- Side disc of a belt drum in an overhead hoist. It keeps the belt on the drum and carries torque from the shell to the hub.
- Datum: the drum's axis, and the middle of the shell's open seam as 0°.
- Hub: a spigot of 89.7 mm diameter, welded in.
- Shell: rolled plate, outer radius 100.5 mm, 9.5 mm thick. Six tabs on its edge, each 24° wide and 4 mm long, start at 8° and repeat every 64°. No weld bead may lie on the belt's side.
- Belt: wound radius up to 118 mm.
- An M12 bolt, parallel to the axis at 0° and 81 mm radius, holds the belt's end and passes through both discs.
- Peak torque is 1.8 kN m for a drum with two discs.
- A hood leaves 160 mm radius. 80 a year, in acid air.

A fillet between shell and disc would lie where the belt runs. So the shell's tabs stand in slots, and the welds go in from outside. At 8 mm plate thickness the 4 mm tabs fill half the slot, and the other half is left for the plug weld.

Half of the 1.8 kN m goes through each disc. At the tabs' mean radius of 96 mm that is 9.4 kN, or 1.6 kN for each of the six plugs.

The laser cuts everything in one go from S235: the 300 mm outline, the 90 mm bore, the slots with 0.25 mm of play all round, and a 13.5 mm bolt hole. The bolt hole lies inside the shell, behind its open seam, where the belt's end comes in. The rim stands 32 mm above a full drum and leaves 10 mm to the hood. Tumbling breaks the edges that the belt could touch.

CAD program (CadQuery, mm):

```python
"""Drum flange."""

import math

import cadquery as cq

PLATE_8 = 7.94
PLATE_10 = 9.53
CLEAR = {6: 6.6, 8: 9, 10: 11, 12: 13.5, 16: 17.5}  # ISO 273 medium
DRUM_D = 200
DRUM_FLANGE_D = 300
DRUM_GAP = 16
BED_STOCK = 0.5  # turned off the welded drum, true to its hub, so that the hoist's two drums, with a belt each, wind alike
ROLLED_R = DRUM_D / 2 + BED_STOCK
DRUM_TABS = 6
DRUM_TAB_ARC = 24
DRUM_TAB_PLAY = 0.25
DRUM_TAB_PITCH = (360 - DRUM_GAP - DRUM_TAB_ARC) / (DRUM_TABS - 1)
DRUM_TAB_STARTS = [DRUM_GAP / 2 + DRUM_TAB_PITCH * k for k in range(DRUM_TABS)]
EYE_R, EYE_BOLT = 81, 12  # the bolt through the eye at the belt's end
HUB_SPIGOT = 90


def polar(r, angle):
    """The point at that radius and angle in degrees."""
    return r * math.cos(math.radians(angle)), r * math.sin(math.radians(angle))


def drum_tabs(play):
    """The shell's tabs, seen along the drum's axis, with play all round."""
    outer = ROLLED_R + play
    inner = ROLLED_R - PLATE_10 - play
    # the sides stay parallel to the tab's own, so they widen by a different angle at each radius
    outer_play = math.degrees(math.asin(play / outer))
    inner_play = math.degrees(math.asin(play / inner))
    tabs = cq.Workplane("XY")
    for start in DRUM_TAB_STARTS:
        middle, end = start + DRUM_TAB_ARC / 2, start + DRUM_TAB_ARC
        tabs = (
            tabs.moveTo(*polar(inner, start - inner_play))
            .lineTo(*polar(outer, start - outer_play))
            .threePointArc(polar(outer, middle), polar(outer, end + outer_play))
            .lineTo(*polar(inner, end + inner_play))
            .threePointArc(polar(inner, middle), polar(inner, start - inner_play))
            .close()
        )
    return tabs


flange = (
    cq.Workplane("XY")
    .circle(DRUM_FLANGE_D / 2)
    .circle(HUB_SPIGOT / 2)
    .extrude(PLATE_8)
    .cut(cq.Workplane("XY").center(EYE_R, 0).circle(CLEAR[EYE_BOLT] / 2).extrude(PLATE_8))
    .cut(drum_tabs(DRUM_TAB_PLAY).extrude(PLATE_8))
)

result = flange
```
